- Surrounds the upper end of a UV-C lamp, so that no direct light gets into the electronics round it.
- Hangs in a seat 3 mm thick, in a round hole of 33.3 mm that is open to one side over 27 mm.
- About 50 mm lower it passes an opening of 34.8 × 33.6 mm.
- The lamp's reflector ends 73.6 mm below the seat's top; cover the lamp at least down to there.
- A holder, 37 mm across, is clipped on above. It leaves 1.1 mm over the seat, and its nose, 27 mm across, reaches down inside this part to 10 mm below the seat's top.
- Lamps are up to 28 mm across. To change one, it is pulled up through this part and must lean by 1.5° or more.
- Constant 254 nm light, warm air. 800 a year.

Light at 254 nm makes most plastics brittle, so this is metal: aluminium 6061, bored and turned from tube and parted off.

The hole in the seat fixes the outside at 33 mm, which is also too wide to slip out through the 27 mm opening. A flange 37 mm across and 1 mm thick carries the sleeve and fits under the holder, which closes the top.

Below the flange it is 74 mm long, which reaches just past the reflector's end, so no gap is left for direct light.

The bore is a compromise between lean and wall. At 30.5 mm a 28 mm lamp has 2.5 mm of play over 75 mm and leans by 1.9°, while the wall is still 1.25 mm, enough for a piece that carries only itself. The holder's nose has 1.75 mm of room all round. Both ends of the bore are chamfered, so that the lamp's cap does not catch as it is pushed through.

CAD program (CadQuery, mm):

```python
"""Lamp sleeve. Hangs in its seat and covers the tube from the reflector's end upward, so that no direct ultraviolet light gets into the electronics round it."""

import cadquery as cq

SLEEVE_D, SLEEVE_BORE, SLEEVE_L, SLEEVE_FLANGE = 33, 30.5, 74, (37, 1)  # a tube of 28, the most that IEC 60081 allows, can lean in it as it is changed

SLEEVE_OUTSIDE = [(SLEEVE_D / 2 - 0.3, -SLEEVE_L), (SLEEVE_D / 2, 0.3 - SLEEVE_L), (SLEEVE_D / 2, 0), (SLEEVE_FLANGE[0] / 2, 0), (SLEEVE_FLANGE[0] / 2, SLEEVE_FLANGE[1])]
SLEEVE_INSIDE = [(SLEEVE_BORE / 2 + 0.3, -SLEEVE_L), (SLEEVE_BORE / 2, 0.3 - SLEEVE_L), (SLEEVE_BORE / 2, SLEEVE_FLANGE[1] - 0.5), (SLEEVE_BORE / 2 + 0.5, SLEEVE_FLANGE[1])]

# the points are radius and height
sleeve = (
    cq.Workplane("XZ")
    .polyline(SLEEVE_OUTSIDE + SLEEVE_INSIDE[::-1])
    .close()
    .revolve(360, (0, 0, 0), (0, 1, 0))
)

result = sleeve
```
